A fuse link is filled with sand through a hole in its end cap, and the hole must then be closed for good. By then nobody can reach the back of the cap.

Take the outer face round the hole as datum. The hole is 13.7 mm across, in a copper wall 1.2 mm thick. The face is flat for about 22.5 mm across and lies 0.5 mm below the contact face, above which nothing may stand. Behind the wall there is loose sand, which can be pushed aside.

The closure must keep out damp, and must stay in when a fault puts 2.8 MPa behind it: about 410 N over the hole. The cap warms to 90 °C. It is fitted once and never removed. Plan for 20,000 a year.

With access from outside only, the plug has to widen behind the wall after it goes in. I make it a flanged cup, drawn from soft 0.5 mm copper strip and silvered like its surroundings.

The cup is 13.1 mm outside, so it drops into the hole with 0.3 mm to spare a side. A rubber punch then bulges a bead out of its wall, to about 15.1 mm across. The bead's slope meets the hole's inner edge and draws the flange down. Spread round that edge, 410 N is about 10 N per millimetre.

Bulging shortens the cup by 1 mm, so it starts that much deeper. The flange is 22 mm across and 0.5 mm thick: it fits the flat and ends level with the contact face. Sealant under the flange keeps out the damp.

The model, in build123d:

```python
"""Filler plug. A flanged cup; a rubber punch bulges a bead out behind the cap's wall."""

from build123d import *

RECESS_H = 0.5
FILLER_D, FILLER_L, FILLER_R = 13.1, 6, 1
BULGE_TOP, BULGE_H, BULGE_DRAW = 1, 1.3, 1  # the filler plug's bead, and what it shortens the cup by
DISC_D = 22


def drawn_shell(middle, wall, radius):
    """A round drawn cup, from the corners of its wall's middle line and their outside radius."""
    with BuildPart() as shell:
        with BuildSketch(Plane.XZ):
            with BuildLine():
                FilletPolyline(*middle, radius=radius - wall / 2)
            trace(line_width=wall)
        revolve(axis=Axis.Z)
    return shell.part


bulged = True

wall, side, apex = RECESS_H, (FILLER_D - RECESS_H) / 2, -BULGE_TOP - BULGE_H
bead = [(side, apex + BULGE_H), (side + BULGE_H, apex), (side, apex - BULGE_H)] if bulged else []
floor = BULGE_DRAW * bulged - FILLER_L

result = drawn_shell([(DISC_D / 2, wall / 2), (side, wall / 2), *bead, (side, floor), (0, floor)], wall, FILLER_R)
```
